The left leg of an exoskeleton hangs on a metal slide beside the pelvis. This part hides the slide from behind. Coordinates: x outward from the machine's middle, y up, z backward.

- Slide: x 82 to 219, y 32 to 136, z 156 to 174. A clamp plate on it, with its screw heads, reaches z = 182.3.
- Three 2.9 mm tapping screws come through the slide from the front at (100, 46), (112, 127) and (158, 40), and stand out by 7 mm.
- M3 threads in the slide's end at x = 219, y = 74 and 122, z = 166.
- Must stay reachable: a 42 mm pivot cap at (188, 57), a 6 mm lock screw at (118, 89), and a 13 mm pull knob at (135.6, 126.5), which is gripped from above.
- A beam, y 80 to 116 and z 160 to 174, enters from the inner side and slides.
- The leg swings just in front of z = 155.
- Hands and crutches knock it. 100 a year.

With 100 a year and a bevelled shape full of openings, a mould wouldn't pay. It is printed in ABS, with the open front facing up so that the inside needs no support.

The shell is 2 mm thick, 145 × 114 mm, and runs from z = 156 to 186. Inside, 1.7 mm remains over the clamp plate's screw heads. The back is flat and its edges are bevelled, so sleeves slide off.

Three posts stand on the slide and take the tapping screws, which thus can't be seen from behind. Two more screws hold the outer end, which gets the most knocks. Two short posts rest on the clamp plate and support the wide back when someone leans on it.

The pivot cap has a 45 mm hole and the lock screw an 11 mm one. The knob's slot is 15 mm wide and open at the top, for fingers. A notch in the inner wall clears the beam by 0.5 mm above and below.

CAD program (CadQuery, mm):

```python
"""Left hip block cover. It is drawn with x outward and mirrored at the end, so the finished solid lies at negative x."""

import math
import cadquery as cq

CLEAR = {2.5: 2.9, 3: 3.4, 4: 4.5, 5: 5.5, 6: 6.6}
PLAY = 0.05


def polar(r, angle, about=(0, 0)):
    return about[0] + r * math.cos(math.radians(angle)), about[1] + r * math.sin(math.radians(angle))


PIVOT = (188, 57)
LATCH_R = 87
LATCH_ANGLE = 127
SLIDE_Z = 156
BEAM_Z = (160, 174)
GIB_T = 6
BLOCK_BACK = 186
BEAM_Y = (80, 116)
WIDTH_LOCK = (118, 89)
BLOCK_SCREWS = [(100, 46), (112, 127), (158, 40)]
SLIDE_END, BLOCK_END, END_SCREWS, END_BOSS = 219, 223, [(74, 166), (122, 166)], (98, 166)


def outline(z, *corners):
    """A closed wire at height z through rounded corners (x, y, radius)."""
    points, turns = [cq.Vector(x, y, z) for x, y, _ in corners], []
    for k, (p, corner) in enumerate(zip(points, corners)):
        back, on = (points[k - 1] - p).normalized(), (points[(k + 1) % len(points)] - p).normalized()
        half = math.acos(back.dot(on)) / 2
        reach = corner[2] / math.tan(half)
        turns.append((p + back * reach, p + (back + on).normalized() * (corner[2] / math.sin(half) - corner[2]), p + on * reach))
    edges = []
    for (a, middle, b), (after, _, _) in zip(turns, turns[1:] + turns[:1]):
        edges += [cq.Edge.makeThreePointArc(a, middle, b), cq.Edge.makeLine(b, after)]
    return cq.Wire.assembleEdges(edges)


def level(z):
    return cq.Workplane("XY", origin=(0, 0, z))


def upright(x):
    return cq.Workplane("YZ", origin=(x, 0, 0))


LATCH = polar(LATCH_R, LATCH_ANGLE, PIVOT)


def block_skin(inset):
    """The hip block's bevelled outside, or its room."""
    def ring(shrink, drop, z, facet=0):
        x0, x1, y0, y1 = 78 + inset + shrink / 3, BLOCK_END - inset - shrink, 27 + inset + shrink, 141 - inset - drop
        return outline(z, (x0, y0, 5), (x1 - 6, y0, 24), (x1, 68, 20), (x1, y1 - 4, 9), (150, y1, 200), (x0 + facet, y1 - 3, 5))
    bevel = cq.Solid.makeLoft([
        ring(0, 0, BEAM_Z[1] + 3),
        ring(0.6, 1.2, BLOCK_BACK - 4.5 - inset / 2),
        ring(2, 4, BLOCK_BACK - 1.5 - inset, 3),
        ring(5, 10, BLOCK_BACK - inset, 7),
    ])
    skirt = cq.Solid.extrudeLinear(ring(0, 0, SLIDE_Z - inset), [], cq.Vector(0, 0, BEAM_Z[1] + 3 - SLIDE_Z + inset))
    return cq.Workplane(obj=bevel).union(cq.Workplane(obj=skirt))


def make_right_hip_block_cover():
    cover = block_skin(0).cut(block_skin(2))

    post_z = BEAM_Z[1] + PLAY
    cover = cover.union(level(post_z).pushPoints(BLOCK_SCREWS).circle(3.5).extrude(BLOCK_BACK - 1 - post_z))
    rest_z = post_z + GIB_T
    cover = cover.union(level(rest_z).pushPoints([(x, 105) for x in (150, 205)]).circle(3).extrude(BLOCK_BACK - 1 - rest_z))  # rests on the gib
    cover = cover.cut(level(BEAM_Z[1]).pushPoints(BLOCK_SCREWS).circle(2.3 / 2).extrude(9))

    post_x = SLIDE_END + PLAY
    cover = cover.union(upright(post_x).pushPoints(END_SCREWS).circle(3.5).extrude(BLOCK_END - 1 - post_x))
    cover = cover.cut(upright(SLIDE_END).pushPoints(END_SCREWS).circle(CLEAR[3] / 2).extrude(BLOCK_END - SLIDE_END))
    cover = cover.union(upright(BLOCK_END).center(*END_BOSS).circle(8).circle(5).extrude(1.2))

    depth = BLOCK_BACK + 1 - BEAM_Z[1]
    cover = cover.cut(level(BEAM_Z[1]).moveTo(*PIVOT).circle(22.5).extrude(depth))
    cover = cover.cut(level(BEAM_Z[1]).moveTo(*WIDTH_LOCK).circle(5.5).extrude(depth))
    latch_y = LATCH[1] - 12
    cover = cover.cut(
        level(BEAM_Z[1])
        .moveTo(LATCH[0], (latch_y + 160) / 2)
        .rect(15, 160 - latch_y)
        .extrude(depth)
        .edges("|Z")
        .fillet(6)
    )
    return cover.cut(
        level(SLIDE_Z)
        .moveTo(78, (BEAM_Y[0] + BEAM_Y[1]) / 2)
        .rect(16, BEAM_Y[1] - BEAM_Y[0] + 1)
        .extrude(BEAM_Z[1] + 0.5 - SLIDE_Z)
    )


result = make_right_hip_block_cover().mirror("YZ")
```
